Each slot of a motor stator must be closed at its mouth so that 0.67 mm enamelled wires, fed from a 600 V supply, can neither escape toward the rotor nor touch the iron. Measured from the shaft axis, the mouth is 2 mm wide and opens at 24 mm radius into a slot 4.6 mm wide, which widens evenly to 8 mm at 33.5 mm; a 0.25 mm liner covers its sides and bottom, ends at the 24 mm radius and stands 3 mm out of the 120 mm core at each end. The closure is pushed in lengthwise with the coil, is varnished in place, sees up to 145 °C, and is needed 90,000 times a year.

A flat strip would cover the mouth but leave the liner's two edges open to the wires. I use a U instead: its base bridges the mouth, and its legs run 4 mm down inside the liner, so a wire has to get round a 4 mm lap to reach iron.

The material is PET, an insulator that is still solid at 145 °C. Ordinary PET film is rated for only about 130 °C in lasting use, so the wedge must be ordered in a heat-stabilised grade of class F, 155 °C. A wall of 0.35 mm takes little from the winding space. The U is 4.1 mm wide at its base and 5.5 mm at the leg tips, following the slot's flare, and its outer corners are rounded to 0.7 mm.

The section is the same all along, so it is hot-drawn and sawn to 126 mm, level with the liner's ends.

CAD program (CadQuery, mm):

```python
"""Slot wedge."""

import math
import cadquery as cq

SHEET, SHEETS = 0.5, 240  # with its insulating coat
STACK = SHEET * SHEETS
SLOT_TOP = (24, 2.3)
SLOT_BOTTOM = (33.5, 4)
LINER, LINER_OVER = 0.25, 3
WEDGE_THICK, WEDGE_BEND_R, WEDGE_LAP = 0.35, 0.35, 4  # a U whose legs lie inside the liner

SLOT_FLARE = math.atan2(SLOT_BOTTOM[1] - SLOT_TOP[1], SLOT_BOTTOM[0] - SLOT_TOP[0])
WEDGE_TIP = SLOT_TOP[0] + WEDGE_LAP


def slot_half(x, inset):
    """Half the slot's width at x, so far in from the iron."""
    return SLOT_TOP[1] + (x - SLOT_TOP[0]) * math.tan(SLOT_FLARE) - inset / math.cos(SLOT_FLARE)


def wedge_room(inset):
    """The wedge's U, so far in from its outside."""
    start, bend = SLOT_TOP[0] + inset, WEDGE_BEND_R + WEDGE_THICK - inset
    top_half, tip_half = slot_half(start, LINER + inset), slot_half(WEDGE_TIP, LINER + inset)
    return (
        cq.Workplane("XY")
        .polyline([(start, -top_half), (WEDGE_TIP, -tip_half), (WEDGE_TIP, tip_half), (start, top_half)])
        .close()
        .extrude(STACK / 2 + LINER_OVER, both=True)
        .edges("|Z")
        .edges("<X")
        .fillet(bend)
    )


wedge = wedge_room(0).cut(wedge_room(WEDGE_THICK))

result = wedge
```
